To reset a robot joint after a motor change, a fitter lines up a 3 mm dot on one side of the joint with one on the other. At two of the joints the moving casting's own surface is out of line with the fixed dot, so a separate piece must bear the moving one. Each casting has a flat seat with two M4 threads, 32 mm apart, and the dot belongs midway between them. The piece carries no load, but meets coolant, spatter and wire brushes, and must stay readable for years. Each robot has two, so 3,000 are needed a year.

A printed or painted mark wouldn't outlast the wire brush, so the dot is a 3 mm hole right through the plate. Dirt can be picked out of it, and wear doesn't remove it. Stainless 304 needs no coating that could fill the hole.

The plate is 44 x 11 x 2 mm, laser cut and deburred, with 2 mm corners. Its width covers the 7 mm head of an M4 screw with 2 mm to spare on each side, and its length leaves 6 mm beyond each screw's centre. The 4.5 mm screw holes give 0.25 mm of shift each way, so the dot can be lined up before the screws are tightened.

CAD program (CadQuery, mm):

```python
"""Mark plate."""

import cadquery as cq

CLEARANCE = {4: 4.5, 5: 5.5, 6: 6.6, 8: 9, 10: 11, 12: 13.5, 16: 17.5, 20: 22}
ZERO_MARK = (3, 2)
MARK_PLATE = (44, 11, 2)
MARK_SPAN = 32


def make_mark_plate():
    return (
        cq.Workplane("XY")
        .box(*MARK_PLATE, centered=(True, True, False))
        .edges("|Z")
        .fillet(2)
        .cut(cq.Workplane("XY").circle(ZERO_MARK[0] / 2).extrude(MARK_PLATE[2]))
        .cut(
            cq.Workplane("XY")
            .pushPoints([(-MARK_SPAN / 2, 0), (MARK_SPAN / 2, 0)])
            .circle(CLEARANCE[4] / 2)
            .extrude(MARK_PLATE[2])
        )
    )


result = make_mark_plate()
```
